Service staff set the robot's shoulder to zero by eye before the controller takes over. The fixed turret has a drilled mark on its round rim; the swinging arm needs something that points at it.

Use the midpoint between two M5 threads in the arm's flat side as datum. They are 16 mm apart, level when the arm is upright. The rim's edge passes 48 mm straight below the datum and lies about 45 mm further out than the arm's side, so you look across a gap. At zero the mark is straight below the datum, to within 2 mm. There is no load beyond a knock from a sleeve or a cleaning rag, but overspray builds up and gets scraped off. It should be easy to see against a black arm. We make 300 robots a year.

It only has to be stiff, visible and straight, so a flat laser-cut piece does it. I use 3 mm S235, which survives scraping and knocks, painted orange against the black arm.

The head is 32 mm wide and 16 mm high round the two 5.5 mm holes. Two screws stop it turning, which a single one would not, and a turned pointer gives a false zero.

Below the head it tapers to a blunt tip 8 mm wide, 40 mm under the screws. That leaves 8 mm to the line of the rim, so the mark stays in view beside the tip. All corners have a 3 mm radius, so nothing snags a glove or a rag.

CAD program (FreeCAD, mm):

```python
"""Zero pointer."""

import math

import FreeCAD as App
import Part
from FreeCAD import Vector

CLEAR = {3: 3.4, 4: 4.5, 5: 5.5, 6: 6.6, 8: 9, 10: 11, 12: 13.5, 16: 17.5, 20: 24}
SHEET = 3

MARK_HOLES = [Vector(-8, 0, 0), Vector(8, 0, 0)]


def outline(points):
    """A closed sketch through (x, y) or (x, y, corner radius)."""
    corners = [Vector(x, y, 0) for x, y, *_ in points]
    arcs = []
    ends = []
    for i, (x, y, *radius) in enumerate(points):
        corner = corners[i]
        if not radius:
            arcs.append(None)
            ends.append((corner, corner))
            continue
        r = radius[0]
        back = (corners[i - 1] - corner).normalize()
        ahead = (corners[(i + 1) % len(corners)] - corner).normalize()
        half = back.getAngle(ahead) / 2
        start = corner + back * (r / math.tan(half))
        end = corner + ahead * (r / math.tan(half))
        middle = corner + (back + ahead).normalize() * (r / math.sin(half) - r)
        arcs.append(Part.Arc(start, middle, end).toShape())
        ends.append((start, end))

    edges = []
    for i, arc in enumerate(arcs):
        if arc:
            edges.append(arc)
        following = ends[(i + 1) % len(ends)][0]
        edges.append(Part.LineSegment(ends[i][1], following).toShape())
    return Part.Face(Part.Wire(edges))


sketch = outline([(-16, 8, 3), (-16, -8, 3), (-4, -40, 3), (4, -40, 3), (16, -8, 3), (16, 8, 3)])
thickness = SHEET
holes = MARK_HOLES
d = CLEAR[5]

plate = sketch.extrude(Vector(0, 0, thickness))
for hole in holes:
    plate = plate.cut(Part.makeCylinder(d / 2, thickness + 2, hole - Vector(0, 0, 1)))

result = plate
Part.show(result)
```
